Design the body of a fan-cooled 30 kW motor that carries a pump on its front. Zero is the front end, on the shaft's axis.

- Stator: 82 kg, 290.12 mm across, enters from the front, sits from 100 to 300 mm; 266 mm coils stand 60 mm beyond each end.
- End shields: spigots 323.96 mm (front) and 289.96 mm (rear, at 400 mm), 6 mm long; four 1/2-13 screws each at 45°, on 378 and 342 mm.
- Base: 203.2 mm below; 5/8 in bolts 317.5 mm across, 266.7 mm along, first pair at 38 mm.
- Terminal box: 110 mm square neck, 185 mm to the left (seen from the front) at 94 mm; four 5/16-18 screws on an 84 mm square. Leads and an earth screw inside it.
- Fan cover: four 5/16-18 screws at 372 mm, 45°, on seats 198 mm out.

It sheds 2.5 kW into air blown from the rear, outdoors, and holds 82 N m. The whole unit, up to 400 kg, hangs from one M20 eye. We build 500 yearly.

Heat, weight and a complicated outside at 500 a year point to grey iron, sand cast between four fin cores and round a bore core. The fins therefore stand parallel in four banks, 19.2 mm apart, 4 mm thick at the tip and tapered 1° a side so that the cores draw.

The wall over the stator is (312 - 290)/2 = 11 mm. The seat is bored to 290 mm, 0.12 mm tight. Ahead of it the bore opens to 296 mm, so the stator slides freely until a short cone leads it in, and a 3 mm shoulder stops it at 300 mm. A 5/8 in set screw under the terminal box backs up the grip. Seat and both registers are cut in one set-up, which keeps the rotor's air gap even.

The feet are 33 mm thick, with a second set of holes 25.4 mm further back. The eye's boss stands between notched fins, so rain runs off, and a tapped hole underneath takes a drain.

The part in FreeCAD (millimetres):

```python
"""Frame."""

import FreeCAD as App
import Part
from FreeCAD import Vector
from math import radians, tan

TAPER = 1.5
DRAFT = tan(radians(TAPER))
DRILL_POINT = 140
PAD_H = 1
FOUR = [45 + 90 * k for k in range(4)]
UNC_5_16 = dict(d=7.938, pitch=1.411, drill=6.6, clear=9, flats=12.7, head=5.2, washer=(8.2, 14.8, 2))
UNC_1_2 = dict(d=12.7, pitch=1.954, drill=10.8, clear=14, flats=19.05, head=7.9, washer=(13, 22.1, 3.2))
UNC_5_8 = dict(d=15.875, pitch=2.309, drill=13.5, clear=17.5, flats=23.8, head=9.9, washer=(16.3, 27.4, 4), socket=7.9)
M12 = dict(d=12, pitch=1.5, drill=10.5, flats=17, head=7)
M20 = dict(d=20, pitch=2.5, drill=17.5)
MOTOR_Y = 140
HEIGHT, SHIELD_L, FRAME_D, FRAME_L = 203.2, 69, 312, 400
FRAME_Y = MOTOR_Y + SHIELD_L
FIN_PITCH, FIN_T, FIN_ROOT = 19.2, 4, 100
SIDE_FIN = (480, [(32, 173), (109, 183), (330, 181), (395, 166)])  # radius across the tips; place and reach of the edge
LOW_FIN = (480, [(131, 168), (141, 182), (291, 182)])
TOP_FIN = (290, [(4, 192), (18, 199), (109, 204), (276, 204), (336, 192), (395, 172)])
BOTTOM_FIN = (290, [(26, 188), (336, 188), (395, 172)])
FIN_BANKS = [(0, range(-5, 7), SIDE_FIN), (0, [-6], LOW_FIN), (180, range(-6, 6), SIDE_FIN), (180, [6], LOW_FIN),
             (90, range(-6, 7), TOP_FIN), (270, range(-4, 5), BOTTOM_FIN)]
LUG_W, LUG_TAIL_W, FRONT_LUG_R, FRONT_LUG_L, FRONT_CIRCLE, REAR_LUG_R, REAR_LUG_L, REAR_CIRCLE = 32, 22, 203, 36, 378, 198, 58, 342
FEET, FOOT_L, FOOT_T, FOOT_X, FOOT_FILLET, GUSSET = (8, 265), 88, 33, (117, 141, 187), 30, 10
FOOT_HOLE_D, FOOT_SPAN, FOOT_PITCH, FOOT_HOLES = 17, 317.5, 266.7, (38, 63.4)
FOOT_SEAT_D = 35  # flat seats for 5/8 in bolts and their washers
LIFT_AT, LIFT_SEAT, LIFT_HOLE = 179, 220, (M20, 34, 39)
LIFT_COLLAR = 40
SHIELD_HOLE, COWL_HOLE, BOX_HOLE = (UNC_1_2, 26, 30), (UNC_5_16, 13.5, 16), (UNC_5_16, 21, 24)
FRONT_SPIGOT_D, RIM_D, RIM_L, RECESS_L, RELIEF = 324, 340, 14, 7, 3
STATOR_D = 290
STATOR_AT = 100
STACK = 200
COWL_Y = 568
COWL_SCREW_AT = 13
REAR_DRAIN_AT = 320
DRAIN_SEAT_D = 30
DRAIN_HOLE = (M12, 14, 26)
BOX_AT = 134
BOX_X = 185
NECK_AT = 40
NECK_SIDE = 110
NECK_PITCH = 84
LEAD_AT = 62
LEAD_D = 36
POST_HOLE = (UNC_5_16, 26, 29)
SET_SCREW_AT = (10, 0)
FRAME_EARTH_AT = (30, -20)

ORIGIN, X, Y, Z = Vector(0, 0, 0), Vector(1, 0, 0), Vector(0, 1, 0), Vector(0, 0, 1)


def outline(points):
    """The flat face inside a closed run of points."""
    return Part.Face(Part.makePolygon(points + [points[0]]))


def slot(length, diameter, height):
    """A slot along X, about the origin, from z = 0 up."""
    r = diameter / 2
    c = length / 2 - r
    edges = [
        Part.LineSegment(Vector(-c, -r, 0), Vector(c, -r, 0)),
        Part.Arc(Vector(c, -r, 0), Vector(c + r, 0, 0), Vector(c, r, 0)),
        Part.LineSegment(Vector(c, r, 0), Vector(-c, r, 0)),
        Part.Arc(Vector(-c, r, 0), Vector(-c - r, 0, 0), Vector(-c, -r, 0)),
    ]
    return Part.Face(Part.Wire([e.toShape() for e in edges])).extrude(Vector(0, 0, height))


def boss(diameter, height):
    return Part.makeCone(diameter / 2 + DRAFT * height, diameter / 2, height)


def tapped(thread, tap_depth, drill_depth):
    """The room of a tapped hole, from z = 0 down."""
    major, minor = thread["d"] / 2, thread["drill"] / 2
    tip = drill_depth + minor / tan(radians(DRILL_POINT / 2))
    profile = [(0, 0), (major, 0), (major, -tap_depth), (minor, -tap_depth), (minor, -drill_depth), (0, -tip)]
    return outline([Vector(r, 0, z) for r, z in profile]).revolve(ORIGIN, Z, 360)


def spot(plane, x, y):
    """The plane, moved to a point of its own."""
    return plane * App.Placement(Vector(x, y, 0), App.Rotation())


def around(plane, radius):
    """Four places on a circle, each with its X along the radius."""
    return [spot(plane * App.Placement(ORIGIN, App.Rotation(Z, angle)), radius, 0) for angle in FOUR]


def grid(plane, dx, dy):
    """Four places at the corners of a rectangle."""
    return [spot(plane, x, y) for x in (-dx / 2, dx / 2) for y in (-dy / 2, dy / 2)]


def at(places, tool):
    """The tool at each place."""
    tools = []
    for place in places:
        placed = tool.copy()
        placed.Placement = place * tool.Placement
        tools.append(placed)
    return tools


def across(y):
    """The frame's cross section at y; its normal points to the pump."""
    return App.Placement(Vector(0, y, 0), App.Rotation(X, 90))


def fin(row, crown, edge):
    """A cooling fin that stands out along X, tapered for the core box."""
    tips = [(reach - (row * FIN_PITCH) ** 2 / (2 * crown), y) for y, reach in edge]
    top = max(tips)[0] + 1
    root = FIN_T / 2 + (top - FIN_ROOT) * tan(radians(1))
    section = outline([
        Vector(FIN_ROOT, 0, -root), Vector(top, 0, -FIN_T / 2), Vector(top, 0, FIN_T / 2), Vector(FIN_ROOT, 0, root)
    ]).extrude(Vector(0, FRAME_L, 0))
    side = [(FIN_ROOT, tips[0][1]), *tips, (FIN_ROOT, tips[-1][1])]
    return outline([Vector(x, y, -FIN_PITCH) for x, y in side]).extrude(Vector(0, 0, 2 * FIN_PITCH)).common(section)


BOX_PLANE = App.Placement(Vector(-BOX_X, BOX_AT, 0), App.Rotation(Vector(0, -1, 0), Vector(0, 0, 1), Vector(-1, 0, 0), "ZXY"))
REAR_DRAIN = App.Placement(Vector(0, REAR_DRAIN_AT, PAD_H - FRAME_D / 2), App.Rotation(X, 180))


def neck():
    """The drafted neck under the terminal box, from z = -BOX_X up to 0."""
    half, radius, shrink = NECK_SIDE / 2 + 5, 15, BOX_X * DRAFT
    flat = half - radius
    slab = outline([
        Vector(-half, -flat, -BOX_X), Vector(half, -flat, -BOX_X), Vector(half - shrink, -flat, 0), Vector(shrink - half, -flat, 0)
    ]).extrude(Vector(0, 2 * flat, 0))
    corner = Part.makeCone(radius, radius - shrink, BOX_X, Vector(flat, flat, -BOX_X), Z, 90)
    corners = [corner.rotated(ORIGIN, Z, 90 * k) for k in range(4)]
    return slab.multiFuse([slab.rotated(ORIGIN, Z, 90)] + corners).removeSplitter()


def frame_body():
    """The frame's outside, about the middle of its front end; Y runs to the fan and Z up."""
    heel, leg, toe = FOOT_X
    profile = [(0, 0), (RIM_D / 2, 0), (RIM_D / 2, RIM_L), (FRAME_D / 2, 2 * RIM_L - 4), (FRAME_D / 2, FRAME_L), (0, FRAME_L)]
    body = outline([Vector(r, y, 0) for r, y in profile]).revolve(ORIGIN, Y, 360).rotated(ORIGIN, Y, 45)
    # lugs for the end shields, and the ribs between them
    for y, length, tip in ((RIM_L, RIM_L, FRONT_LUG_R), (FRAME_L, REAR_LUG_L, REAR_LUG_R)):
        lug = Part.makeBox(2 * LUG_W, LUG_W, length, Vector(-LUG_W, -LUG_W / 2, 0))
        lug = lug.makeFillet(11, [e for e in lug.Edges if e.BoundBox.ZLength > 1])
        lug = lug.common(Part.makeBox(2 * LUG_W - RELIEF, 2 * LUG_W, length, Vector(-LUG_W, -LUG_W, 0)))
        body = body.multiFuse(at(around(across(y), tip + RELIEF - LUG_W), lug))
    body = body.multiFuse(at(around(across(FRAME_L), -FRAME_D / 2), Part.makeCylinder(14, FRAME_L - RIM_L)))
    # the front lugs end in slim tails, which the heads of the foot bolts pass
    tail = slot((FRONT_CIRCLE - STATOR_D) / 2 + LUG_TAIL_W, LUG_TAIL_W, FRONT_LUG_L)
    body = body.multiFuse(at(around(across(FRONT_LUG_L), (FRONT_CIRCLE + STATOR_D) / 4), tail))
    # feet; the front ones have a gusset behind and a rib in front
    for y, length, x in ((FEET[0], FOOT_L, leg), (FEET[1], FOOT_L, leg), (FEET[0] + FOOT_L - GUSSET, GUSSET, leg + GUSSET)):
        profile = [(heel, -HEIGHT), (toe, -HEIGHT), (toe, FOOT_T - HEIGHT), (x, FOOT_T - HEIGHT),
                   (x, -5 * FIN_PITCH), (heel - 52, -5 * FIN_PITCH)]
        foot = outline([Vector(px, y, pz) for px, pz in profile]).extrude(Vector(0, length, 0))
        for corner, radius in ((toe, 2), (x, FOOT_FILLET)):
            middle = Vector(corner, y + length / 2, FOOT_T - HEIGHT)
            foot = foot.makeFillet(radius, [e for e in foot.Edges if e.CenterOfMass.distanceToPoint(middle) < 0.01])
        body = body.multiFuse([foot, foot.mirror(ORIGIN, X)])
    body = body.fuse(
        Part.makeBox(2 * (leg + GUSSET), GUSSET, 2 * FIN_PITCH, Vector(-leg - GUSSET, FEET[0], -7 * FIN_PITCH))
    )
    foot_top = App.Placement(Vector(0, (sum(FOOT_HOLES) + FOOT_PITCH) / 2, FOOT_T - HEIGHT), App.Rotation())
    foot_seat = slot(FOOT_HOLES[1] - FOOT_HOLES[0] + FOOT_SEAT_D, FOOT_SEAT_D, FOOT_FILLET).rotated(ORIGIN, Z, 90)
    body = body.cut(at(grid(foot_top, FOOT_SPAN, FOOT_PITCH), foot_seat))
    body = body.multiFuse(at([spot(BOX_PLANE, NECK_AT, 0)], neck()))
    fins = [
        fin(abs(row), crown, edge).translated(Vector(0, 0, row * FIN_PITCH)).rotated(ORIGIN, Y, -outward)
        for outward, rows, (crown, edge) in FIN_BANKS
        for row in rows
    ]
    body = body.multiFuse(fins)
    # boss of the lifting eye; the fins beside it are notched, so that rain runs off
    reach = 1.5 * FIN_PITCH
    notch = Part.makeBox(2 * reach, 2 * reach, LIFT_SEAT, Vector(-reach, LIFT_AT - reach, 0))
    notch = notch.cut(at([across(LIFT_AT + reach)], Part.makeCylinder(FRAME_D / 2 + 1, 2 * reach)))
    collar = boss(LIFT_COLLAR + 2, LIFT_SEAT - FIN_ROOT).translated(Vector(0, LIFT_AT, FIN_ROOT))
    return body.cut(notch).fuse(collar).removeSplitter()


seat, front, end = STATOR_D / 2, FRONT_SPIGOT_D / 2, STATOR_AT + STACK
# registers of the end shields, and the stator's seat with its shoulder
bore_profile = [(0, 0), (front, 0), (front, RECESS_L), (seat + RELIEF, RECESS_L), (seat + RELIEF, STATOR_AT - 10), (seat, STATOR_AT),
                (seat, end), (seat - RELIEF, end), (seat - RELIEF, FRAME_L - RECESS_L), (seat, FRAME_L - RECESS_L),
                (seat, FRAME_L), (0, FRAME_L)]
bore = outline([Vector(r, y, 0) for r, y in bore_profile]).revolve(ORIGIN, Y, 360)
frame = frame_body().cut(bore)
rear_face = App.Placement(Vector(0, FRAME_L, 0), App.Rotation(X, -90))
for end_face, circle in ((across(0), FRONT_CIRCLE), (rear_face, REAR_CIRCLE)):
    frame = frame.cut(at(around(end_face, circle / 2), tapped(*SHIELD_HOLE)))
frame = frame.cut(
    at(around(across(COWL_Y + COWL_SCREW_AT - FRAME_Y), REAR_LUG_R), tapped(*COWL_HOLE).rotated(ORIGIN, Y, 90))
)
frame = frame.cut(tapped(*LIFT_HOLE).translated(Vector(0, LIFT_AT, LIFT_SEAT)))
frame = frame.cut(at([REAR_DRAIN], tapped(*DRAIN_HOLE)))
frame = frame.cut(at([REAR_DRAIN], Part.makeCylinder(DRAIN_SEAT_D / 2, HEIGHT - FRAME_D / 2)))
for y in FOOT_HOLES:
    sole = App.Placement(Vector(0, y + FOOT_PITCH / 2, -HEIGHT), App.Rotation())
    frame = frame.cut(at(grid(sole, FOOT_SPAN, FOOT_PITCH), Part.makeCylinder(FOOT_HOLE_D / 2, FOOT_T + FOOT_FILLET)))
frame = frame.cut(at(grid(spot(BOX_PLANE, NECK_AT, 0), NECK_PITCH, NECK_PITCH), tapped(*BOX_HOLE)))
frame = frame.cut(at([spot(BOX_PLANE, *FRAME_EARTH_AT)], tapped(*POST_HOLE)))
for place, diameter in (((LEAD_AT, 0), LEAD_D), (SET_SCREW_AT, UNC_5_8["d"])):
    hole = Part.makeCylinder(diameter / 2, BOX_X - FIN_ROOT, Vector(0, 0, FIN_ROOT - BOX_X))
    frame = frame.cut(at([spot(BOX_PLANE, *place)], hole))

result = frame
Part.show(result)
```
